When a linear guide's block is taken off its rail, something must keep a row of 2.381 mm balls in the block's groove, which takes in only half of each ball; on the rail, the same part must run free in a slot 0.8 mm wide, whose floor is 2.05 mm from the ball centres. The block's steel body is 21.8 mm long and has a plastic cap 4.8 mm thick at each end. In each cap a slit 0.6 mm wide, with nibs 0.46 mm apart, has a floor curved to 4.25 mm radius about an axis in the body's end face, 2.4 mm from the ball centres on the side away from the rail. The part must fit by hand without fasteners and let balls be snapped in past it. Humid rooms; 200,000 a year.

A part that snaps in, gives way to a ball and springs back can be one bent wire. I use 0.5 mm stainless 301, with every bend in one plane so that a CNC bender makes it from coil.

Between the balls and the slot's floor there is 0.86 mm. The wire's axis lies 1.65 mm from the ball centres, which leaves 0.21 mm to the balls and 0.15 mm to the floor. The gap from wire to groove lip is then 1.8 mm, too small for a ball unless the wire is pushed 0.6 mm aside.

The straight part is 25.2 mm long. At each end a knee of 1 mm radius leads into a hook of 4.5 mm radius, which lies on the slit's curved floor. The hook runs 25 degrees past the crown and ends in a 0.8 mm tail. Its tip sits about 0.8 mm below the crown, so it has to spring over to go in or out. The nibs grip it by 0.02 mm a side.

The part in OpenSCAD (millimetres):

```openscad
// Retaining wire. Straight along Y, with both hooks toward +X.

$fn = 96;

TRACK_X = 6.3;
TURN_R = 2.4;
TURN_X = TRACK_X + TURN_R;
BODY_L = 21.8;
WIRE_D = 0.5;
WIRE_X = 4.65;
HOOK_R = 4.5;
HOOK_PAST = 25;
HOOK_TAIL = 0.8;
KNEE_R = 1;
KNEE = acos((TURN_X - WIRE_X - KNEE_R) / (HOOK_R - KNEE_R));
HOOK = 90 + HOOK_PAST - KNEE;
WIRE_L = BODY_L + 2 * (HOOK_R - KNEE_R) * sin(KNEE);  // the straight part

// Path points are [x, y, heading], with the heading clockwise from +Y.
function bend(centre, r, start, angle, first = 0) =
    let (steps = ceil($fn * angle / 360))
    [for (i = [first:steps])
        let (a = start + angle * i / steps)
        [centre.x - r * cos(a), centre.y + r * sin(a), a]];

// From the end of the straight part to the tip of one hook.
function hook_path() =
    let (
        knee = bend([KNEE_R, WIRE_L / 2], KNEE_R, 0, KNEE),
        hook = bend([TURN_X - WIRE_X, BODY_L / 2], HOOK_R, KNEE, HOOK, first = 1),
        end = hook[len(hook) - 1],
        tip = end + HOOK_TAIL * [sin(end[2]), cos(end[2]), 0]
    )
    concat(knee, hook, [tip]);

function wire_path() =
    let (half = hook_path())
    concat(
        [for (i = [len(half) - 1:-1:0]) [half[i].x, -half[i].y, -half[i][2]]],
        half
    );

// Round wire of diameter d along a path in the XY plane.
module sweep_wire(path, d) {
    n = $fn;
    last = len(path) - 1;
    points = [
        for (p = path, k = [0:n - 1])
            let (t = 360 * k / n, u = d / 2 * cos(t))
            [p.x + u * cos(p[2]), p.y - u * sin(p[2]), d / 2 * sin(t)]
    ];
    sides = [
        for (i = [0:last - 1], k = [0:n - 1])
            let (m = (k + 1) % n)
            [(i + 1) * n + m, (i + 1) * n + k, i * n + k, i * n + m]
    ];
    start_cap = [for (k = [n - 1:-1:0]) k];
    end_cap = [for (k = [0:n - 1]) last * n + k];
    polyhedron(points, concat([start_cap], sides, [end_cap]), convexity = 4);
}

sweep_wire(wire_path(), WIRE_D);
```
